Live connection rings sit right in front of a friction brake in this motor. They need a cover against touch and against brake dust. Heights are from the underside of the rings' carrier.

- Carrier: 76.6 mm bore, walls 3.6 mm high out to 105 mm diameter, then a flange 116 mm across whose top is at 1.5 mm.
- The rings' forks reach 6 mm.
- The brake's fixed plate begins at 8.25 mm.
- A toothed hub, 39.6 mm across, turns in the middle from 7 mm up, and must pass through during assembly.
- Housing bore: 118 mm.
- Five leads rise at the top, within 7 mm of the centre line. The three phase leads, 2.4 mm thick, run from their forks outward over the outer rings, and reach 6.1 mm. The brake's two join them from 54 mm above the axis outward.
- Resin fixes it in place. It sees up to 130 °C and must be flame-retardant.

Height is the tight point: there are 2.25 mm between the forks and the brake. A roof 1.3 mm thick, from 6.2 to 7.5 mm, leaves 0.2 mm over the forks, 0.1 mm over the phase leads and 0.75 mm to the brake's plate. The small gaps to the forks and leads are harmless, because the cover itself insulates. Flame-retardant, glass-filled PBT moulds well at this wall.

An outer skirt, 116.6 mm across, stands on the carrier's flange and clears the housing by 0.7 mm. An inner collar dips into the carrier's bore and centres the cover. Together they box in the rings. The roof runs on inward to a 42 mm hole, which passes the hub with 1.2 mm all round and keeps most of the dust from the winding.

At the top a notch 20 mm wide lets the leads out. Inside corners have a radius of 0.7 mm, about half the wall, so they don't crack.

The part in CadQuery (millimetres):

```python
"""Bus cover. Covers the live rings, and walls the winding off from the brake's dust. It pilots in the carrier, whose underside is z = 0, and stands on its flange."""

import cadquery as cq

LEAD_IN = 0.5
BUS_FLANGE_T = 1.5
BUS_CARRIER_BORE = 76.6
BUS_COVER_H, BUS_COVER_WALL, BUS_COVER_D, BUS_COVER_BORE, BUS_COVER_NOTCH_W, BUS_COVER_NOTCH_Y = 7.5, 1.3, 116.6, 42, 20, 52.3
BUS_COVER_ROOT_R = 0.7


def half_section(*corners):
    """A closed outline of (radius, z), to be revolved about Z. A corner with a third value is rounded by it."""
    points = [corner[:2] for corner in corners]
    outline = cq.Sketch().polygon(points + points[:1])
    for r, z, rounding in [corner for corner in corners if len(corner) == 3]:
        outline = outline.reset().vertices(cq.selectors.NearestToPointSelector((r, z, 0))).fillet(rounding)
    return outline.reset()


def bus_cover_notch():
    """The way for the leads."""
    notch = cq.Sketch().rect(BUS_COVER_NOTCH_W, BUS_COVER_NOTCH_W).vertices().fillet(2).reset()
    return (
        cq.Workplane("XY", origin=(0, BUS_COVER_NOTCH_Y + BUS_COVER_NOTCH_W / 2, BUS_COVER_H))
        .placeSketch(notch)
        .extrude(-BUS_COVER_H, taper=4)
    )


bore, pilot, rim, wall = BUS_COVER_BORE / 2, BUS_CARRIER_BORE / 2, BUS_COVER_D / 2, BUS_COVER_WALL
top, roof, root = BUS_COVER_H, BUS_COVER_H - BUS_COVER_WALL, BUS_COVER_ROOT_R
section = half_section((bore, roof), (pilot - wall - 0.1, roof, root), (pilot - wall, BUS_FLANGE_T), (pilot - 0.4, BUS_FLANGE_T), (pilot - 0.05, BUS_FLANGE_T + LEAD_IN), (pilot + 0.05, roof, root),
                       (rim - wall - 0.1, roof, root), (rim - wall, BUS_FLANGE_T), (rim, BUS_FLANGE_T), (rim - 0.1, top, root + wall), (bore, top))
cover = (
    cq.Workplane("XZ")
    .placeSketch(section)
    .revolve(360, (0, 0, 0), (0, 1, 0))
    .cut(bus_cover_notch())
)

result = cover
```
